Behind a servo motor's winding, fifteen coils must be joined into three phases. Design the ring that holds the joining pieces apart and in place.

It rests on the winding's insulator; take that plane as zero. Coils stand every 24 degrees. Each sends up two 1.2 mm wires: one 37.3 mm out along its tooth and 4.9 mm to one side, the other 49.0 mm out and 7.5 mm to the other side. Copper strips, 0.8 mm thick and 2.2 mm wide with 3.8 mm eyes, join each outer wire to the inner wire three coils on; one more joins the last three outer wires, and three short ones, 3.8 mm wide all along and 5.5 mm from eye to eye, serve the supply. A 2.4 mm sensor passes through at radius 43.5 mm, midway between the last two coils.

The housing's bore is 110 mm. Epoxy will be poured to 4.2 mm, round a mandrel that closes the winding's bore up to the ring, and must not run to the rotor. Loose leads lie behind it. The rear shield's hub, 55.2 mm across, begins at 14.8 mm. About 120 °C, 600 V link. 5,000 a year.

The carrier does three jobs: it places the strips, dams the resin and guards the rotor from stray leads. I mould it in PPS with 40% glass for the heat.

The plate is 2.7 mm thick and 106.4 mm across. Grooves 1.2 mm deep hold the 0.8 mm strips with 0.15 mm of play. The twelve strips that put coils in series run from an outer wire inward to an inner one, so they lie in one plane without crossing. A 1.5 mm floor insulates them from the coils, with a 1.4 mm hole for each wire.

At the inner edge a collar rises to 20 mm. Up to 4.2 mm it dams the resin; below the plate, where the insulator leaves gaps, the mandrel does. Beyond that it reaches 5 mm over the rear shield's hub with a gap of about 1.2 mm, too narrow for a 2 mm lead to slip through.

The underside is flat for the mould's parting, and the collar thins toward its end for draft.

CAD program (CadQuery, mm):

```python
"""Link carrier. The connection ring: a groove for each link, a hole for each coil lead. Its collar dams the resin, and reaches
over the rear shield's hub with a gap of 1.2, so that no lead can get from the wiring space to the rotor."""

import math
import cadquery as cq

TEETH = 15
TOOTH_W = 8
TOOTH_ANGLE, FIRST_TOOTH = 360 / TEETH, 84
LINER_T = 0.25
WIRE_PITCH = 1.3
LAYERS = [(0, 9), (9, 1), (6, 9)]
COIL_U, COIL_V = 37.3, TOOTH_W / 2 + LINER_T + WIRE_PITCH / 2  # the first turn's middle, along and across the tooth
CARRIER_R, CARRIER_FLOOR, CARRIER_H = 53.2, 1.5, 2.7
GUARD_BORE_R, GUARD_WALL, GUARD_H = 28.6, 2.2, 20  # the carrier's collar, round the rear shield's hub
LINK_W = 2.2
EYE_D = 3.8
EYE_HOLE = 1.4
LINK_PLAY = 0.15
TERMINAL_L = 5.5
SENSOR_D = 2.4
SENSOR_R = 43.5


def polar(radius, angle):
    return radius * math.cos(math.radians(angle)), radius * math.sin(math.radians(angle))


def spun(point, angle):
    x, y = point
    return polar(math.hypot(x, y), math.degrees(math.atan2(y, x)) + angle)


TOOTH_ANGLES = [FIRST_TOOTH + TOOTH_ANGLE * k for k in range(TEETH)]
COIL_START = (COIL_U, -COIL_V)
COIL_END = (COIL_U + LAYERS[-1][1] * WIRE_PITCH, COIL_V + (len(LAYERS) - 1) * WIRE_PITCH)
SENSOR_AT = polar(SENSOR_R, FIRST_TOOTH - 1.5 * TOOTH_ANGLE)  # between two coils at the star point


def link_points():
    """From the end of one coil to the start of the next in its phase, three teeth on."""
    end, start = cq.Vector(*COIL_END), cq.Vector(*spun(COIL_START, 3 * TOOTH_ANGLE))
    middle = (end.normalized() + start.normalized()).normalized() * ((end.Length + start.Length) / 2)
    return [p.toTuple()[:2] for p in (end, middle, start)]


def star_points():
    return [spun(COIL_END, k * TOOTH_ANGLE) for k in range(3)]


def strap(points, eyes, play=0):
    """A curved strip through three points, with eyes."""
    return (
        cq.Workplane("XY", origin=(0, 0, CARRIER_FLOOR))
        .moveTo(*points[0])
        .threePointArc(points[1], points[2])
        .offset2D(LINK_W / 2 + play)
        .extrude(CARRIER_H)
        .pushPoints(eyes)
        .circle(EYE_D / 2 + play)
        .extrude(CARRIER_H)
    )


LEADS = [spun(p, a) for a in TOOTH_ANGLES for p in (COIL_START, COIL_END)]
GUARD_R, GUARD_LEAN = GUARD_BORE_R + GUARD_WALL, 0.35

carrier = (
    cq.Workplane("XZ")
    .polyline([(GUARD_BORE_R, 0), (CARRIER_R, 0), (CARRIER_R, CARRIER_H), (GUARD_R, CARRIER_H), (GUARD_R - GUARD_LEAN, GUARD_H),
               (GUARD_BORE_R + GUARD_LEAN + 0.6, GUARD_H), (GUARD_BORE_R + GUARD_LEAN, GUARD_H - 1)])
    .close()
    .revolve(360, (0, 0), (0, 1))
    .edges("%CIRCLE")
    .filter(lambda e: abs(e.radius() - GUARD_R) < 0.001)
    .fillet(0.6)
)
carrier = (
    carrier.copyWorkplane(cq.Workplane("XY", origin=(0, 0, CARRIER_H)))
    .pushPoints(LEADS)
    .hole(EYE_HOLE)
    .pushPoints([SENSOR_AT])
    .hole(SENSOR_D + 0.2)
)

link_groove = strap(link_points(), link_points()[::2], LINK_PLAY)
star_groove = strap(star_points(), star_points(), LINK_PLAY)
terminal_w = EYE_D + 2 * LINK_PLAY
terminal_groove = (
    cq.Workplane("XY", origin=(TERMINAL_L / 2, 0, CARRIER_FLOOR))
    .slot2D(TERMINAL_L + terminal_w, terminal_w)
    .extrude(CARRIER_H)
    .rotate((0, 0, 0), (0, 0, 1), -118)
    .translate((*COIL_START, 0))
)

for a in TOOTH_ANGLES[:-3]:
    carrier = carrier.cut(link_groove.rotate((0, 0, 0), (0, 0, 1), a))
carrier = carrier.cut(star_groove.rotate((0, 0, 0), (0, 0, 1), TOOTH_ANGLES[-3]))
for a in TOOTH_ANGLES[:3]:
    carrier = carrier.cut(terminal_groove.rotate((0, 0, 0), (0, 0, 1), a))

result = carrier
```
